Closes the motor in a robot arm's joint and carries the rotor's rear bearing.
- Datum: rear face of the motor's cup, on the axis; z rearward.
- Cup: bore 76 H7, four M3 threads on an 83.5 mm circle at 15, 115, 195 and 285°.
- Bearing 25 x 37 x 7 from z = -2 to 5, with a shim of about 0.5 mm before it, chosen at assembly so that the brake nips the outer ring by 0.02 mm. It must be held both ways.
- Brake: lies on the part at z = 5 and backs the bearing. Three M3 on a 57 mm circle at 60, 180 and 300°. Torque 2.4 N m.
- Circuit-board posts: four M3 on a 96 mm circle, at 45° and every 90° on.
- Stator ends at z = -3, bore 47; rotor ends at z = -7.
- The motor's plug, 14.8 mm across corners, passes at -25° before the brake is fitted; its leads then rise just outside the 66 mm brake.
- Housing bore 109 mm.
- 180 a year.

Bearing seat and pilot must run true to each other, so this is a turned part, in 6061-T6, with both cut to one axis.

The disc is 106 mm across and 5 mm thick. A 76 mm pilot, 2 mm long, centres it in the cup. The 37 mm seat ends at z = -2.5 on a ledge with a 32 mm bore. Shim and bearing go in from behind, and the brake clamps them there.

The ledge ring is 45.5 mm outside. It reaches into the stator's bore with 0.75 mm all round and stays 2.5 mm short of the rotor.

Brake and posts screw straight into M3 threads; the brake's torque puts only 2.4 / 0.0285 / 3 = 28 N on each screw. A 16 mm hole at 37 mm radius passes the plug. The unequal angles of the cup's screws let the flange fit one way only, so this hole always meets the leads.

CAD program (CadQuery, mm):

```python
"""Large rear flange."""

import math

import cadquery as cq


class BEARING_6805:
    """Its sizes, the shoulder that meets its inner ring and the ledge that meets its outer."""

    bearing_d, bearing_wide, ledge = 37, 7, 32


class LARGE:
    """The arm's large joints, J1 to J3. Heights z count rearward from the joint's output seam; the brief's z = 0 is z_rear, 91, here."""

    room = 109
    carrier_circle, stator, air_gap = 83.5, 76, 46
    z_rear, z_brake = 91, 96
    rear = BEARING_6805
    z_rear_bearing = z_brake - rear.bearing_wide
    brake_circle = 57
    post_circle, posts, post_start = 96, 4, 45
    rear_angles, lead_angle, lead_circle = (15, 115, 195, 285), 25, 74  # one screw is out of step, so the flange fits one way


BEARING_SHIM = 0.5
LEDGE_T = 2
LEAD_HOLE = 16  # passes the motors' plugs, 14.8 across their corners
CLEAR = {2: 2.4, 3: 3.4, 4: 4.5, 5: 5.5, 6: 6.6, 8: 9, 10: 11}
EDGE, PILOT_EDGE = 0.4, 0.5  # chamfers


def rear_screws(j):
    r = j.carrier_circle / 2
    return [(r * math.cos(math.radians(a)), r * math.sin(math.radians(a))) for a in j.rear_angles]


j = LARGE

b, pilot, ledge = j.rear, j.z_rear - 2, j.z_rear_bearing - BEARING_SHIM
bottom = ledge - LEDGE_T
r_ledge, r_bearing = b.ledge / 2, b.bearing_d / 2
r_gap, r_stator, r_room = (j.air_gap - 0.5) / 2, j.stator / 2, (j.room - 3) / 2

flange = (
    cq.Workplane("XZ")
    .polyline([
        (r_ledge, bottom + EDGE), (r_ledge + EDGE, bottom),
        (r_gap, bottom), (r_gap, pilot),
        (r_stator - PILOT_EDGE, pilot), (r_stator, pilot + PILOT_EDGE),
        (r_stator, j.z_rear),
        (r_room - EDGE, j.z_rear), (r_room, j.z_rear + EDGE),
        (r_room, j.z_brake - EDGE), (r_room - EDGE, j.z_brake),
        (r_bearing + EDGE, j.z_brake), (r_bearing, j.z_brake - EDGE),
        (r_bearing, ledge), (r_ledge, ledge),
    ])
    .close()
    .revolve(360, (0, 0), (0, 1))
)

flange = (
    flange.copyWorkplane(cq.Workplane("XY", origin=(0, 0, j.z_brake)))
    .pushPoints(rear_screws(j))
    .hole(CLEAR[3])
    .polarArray(j.post_circle / 2, j.post_start, 360, j.posts)
    .hole(3)
    .polarArray(j.brake_circle / 2, 60, 360, 3)
    .hole(3)
    # It passes the stator's plug; the leads then rise outside the brake.
    .polarArray(j.lead_circle / 2, -j.lead_angle, 360, 1)
    .hole(LEAD_HOLE)
)

result = flange
```
